The locker doors rattle on tiled floors unless something soft sits between door and cabinet. Design a seal that goes on the inside face of the door and also keeps dust out. It must add no more than 20 N at the latch.

With the door shut, 5 mm remain between its inside face and the cabinet's front frame. Measure sideways from the robot's middle, and up and down from the door's mid-height. The opening runs from 39 to 372 mm, and up to 136 mm above and below. A latch slot ends at 28.5 mm, hinge notches begin at 383 mm, and rivet heads begin 146.5 mm above and below. The seal should press on the frame all the way round. We need 900 a year.

Between the opening and the slots, notches and rivets there is only a narrow land, so the seal is a ring 6 mm wide. Its outside runs from 30 to 381 mm sideways and is 286 mm high. That keeps it 1.5 mm off the latch slot and 2 mm off the hinge notches, and its inner edge still lies outside the opening.

It is 7 mm thick and is squeezed by 2 mm, enough to stay in touch when the door sits slightly out. Soft open-cell polyurethane foam of about 3 kPa presses with 3 kPa x 7,410 mm² = 22 N at a quarter squeezed. Roughly half of that, some 11 to 13 N, lands at the latch.

A flat ring with R12 corners is cut in one stroke from self-adhesive roll on a steel-rule die. One piece has no joints to leak or peel.

CAD program (FreeCAD, mm):

```python
"""Door seal. Open-cell polyurethane foam, 3 kPa at a quarter squeezed, at its free thickness. The shut door squeezes it by 2, with 13 N at the latch."""

import FreeCAD as App
import Part
from FreeCAD import Vector

SEAL_X, SEAL_H, SEAL_W, SEAL_T, SEAL_R = (-381, -30), 286, 6, 7, 12


def patch(x, z, radius):
    """A rounded rectangle of the seal's thickness, between the pairs of coordinates."""
    box = Part.makeBox(x[1] - x[0], SEAL_T, z[1] - z[0], Vector(x[0], 0, z[0]))
    corners = [e for e in box.Edges if e.BoundBox.YLength > SEAL_T / 2]
    return box.makeFillet(radius, corners)


outer = patch(SEAL_X, (-SEAL_H / 2, SEAL_H / 2), SEAL_R)
inner = patch(
    (SEAL_X[0] + SEAL_W, SEAL_X[1] - SEAL_W),
    (-SEAL_H / 2 + SEAL_W, SEAL_H / 2 - SEAL_W),
    SEAL_R - SEAL_W,
)
seal = outer.cut(inner)

result = seal
Part.show(result)
```
